- Fills the space between the end of a transformer winding and the blocks that hold the coil, and passes the winding's end thrust to them.
- Datum: the coil's upright axis. The winding is a ring 11 mm thick round a paper barrier 134 mm wide and 236.9 mm deep. It stops 10 mm short of the blocks at both ends.
- Two blocks bear on each end, from 47 to 85 mm to each side of the axis and 220 mm long from front to rear.
- Estimated thrust in a short circuit: 4 kN.
- At the upper end the winding's wire, 7.5 mm wide and 5.4 mm thick in its paper, rises through this space at the middle of the front, flat against the barrier.
- The winding is live at up to 504 V and averages up to 190 °C. The coil is varnished and baked.
- Each of three coils needs one at both ends: 12,000 a year.

This ring must carry load and insulate at 190 °C, and at about 220 °C beside the hottest turns, so it is aramid strip, wound in beside the conductor and later bonded by the varnish. Winding it in place gives it the same outline as the turns, 11 mm thick, so every turn at the winding's end has support. Its 10 mm height fills the space up to the blocks.

The blocks cover two strips of it, each 11 x 220 mm. If it took the whole thrust alone, the pressure would be 4,000 N / 4,840 mm² = 0.8 MPa, which is little for packed paper.

A notch 12 mm wide and 5.5 mm deep in the inner face lets the wire's start through. That leaves 2.25 mm on each side of the wire in its paper and 0.1 mm in front, which is enough because the collar is wound round the wire and not pushed over it, while the other 5.5 mm of thickness runs on unbroken. A former keeps the notch open during winding. The lower end has no wire to pass, but takes the same collar, so there is only one kind to make.

CAD program (CadQuery, mm):

```python
"""Inner primary collar."""

import cadquery as cq
from math import acos, atan2, cos, hypot, pi, sin, sqrt

LEG_W = 85
STACK = 120
LAMINATE = 3.18  # 1/8 in glass polyester
END_MARGIN = 10  # collars beyond the conductor: 19 of creepage from primary to secondary
BAR_T = 6.35
DUCT = BAR_T + LAMINATE
WEDGE_T = 6.35
TUBE_PLAY = 1
TUBE_R = 3
TUBE_STICK_D, CORNER_STICK_D = DUCT, 11.11  # 3/8 and 7/16 in
LAYERS = [
    ("tube", 2, None),
    ("inner secondary", 10, TUBE_STICK_D),  # turns 1 to 15 of the sheet
    ("outer secondary", 10, CORNER_STICK_D),  # turns 16 to 30
    ("barrier", 1.5, CORNER_STICK_D),
    ("inner primary", 11, None),  # turns 1 to 66 of the wire, in two layers
    ("outer primary", 11, CORNER_STICK_D),  # turns 67 to 126, in two more
    ("band", 0.5, None),  # glass tape, half lapped, over all the turns and onto both collars
]


def coil_build():
    """The rounds (x, y, radius) over which each layer lies in one quarter of the coil, from its side to its front: inside and outside."""
    rounds, inside, outside = [(LEG_W / 2 + TUBE_PLAY - TUBE_R, STACK / 2 + WEDGE_T - TUBE_R, TUBE_R)], {}, {}
    for layer, build, stick in LAYERS:
        if stick:
            x, y, r = rounds[-1]
            rounds = [*rounds, (x + sqrt((stick - DUCT) * (2 * r + DUCT)), y + r + DUCT - stick / 2, stick / 2)]
        inside[layer] = rounds
        outside[layer] = rounds = [(x, y, r + build) for x, y, r in rounds]
    return inside, outside


def half_sizes(layers):
    """Half width and half depth of each layer."""
    return {layer: cq.Vector(max(x + r for x, _, r in rounds), max(y + r for _, y, r in rounds)) for layer, rounds in layers.items()}


INNER_ROUNDS, OUTER_ROUNDS = coil_build()
INSIDE = half_sizes(INNER_ROUNDS)
START_NOTCH_W, START_NOTCH_D = 12, 5.5  # the way of the wire's start through the collar


def taut_outline(rounds):
    """What a turn encloses that is pulled tight over rounds: an arc on each, and straight from one to the next."""
    half = [*rounds, *[(-x, y, r) for x, y, r in reversed(rounds)]]
    loop = [*half, *[(-x, -y, r) for x, y, r in half]]
    leaves = [atan2(v - y, u - x) - acos((r - s) / hypot(u - x, v - y)) for (x, y, r), (u, v, s) in zip(loop, loop[1:] + loop[:1])]

    def on_round(part, angle):
        x, y, r = part
        return x + r * cos(angle), y + r * sin(angle)

    outline = cq.Workplane("XY").moveTo(*on_round(loop[-1], leaves[-1]))
    for part, start, end in zip(loop, leaves[-1:] + leaves[:-1], leaves):
        middle = start + (end - start) % (2 * pi) / 2
        outline = outline.lineTo(*on_round(part, start)).threePointArc(on_round(part, middle), on_round(part, end))
    return outline.close()


def coil_layer(layer, height):
    """Tight on the layer below; only where LAYERS gives a stick size is it lifted off at front and back."""
    return taut_outline(OUTER_ROUNDS[layer]).extrude(height).cut(taut_outline(INNER_ROUNDS[layer]).extrude(height))


start_notch = (
    cq.Workplane("XY")
    .center(0, -INSIDE["inner primary"].y)
    .box(START_NOTCH_W, 2 * START_NOTCH_D, END_MARGIN, centered=(True, True, False))
)

result = coil_layer("inner primary", END_MARGIN).cut(start_notch)
```
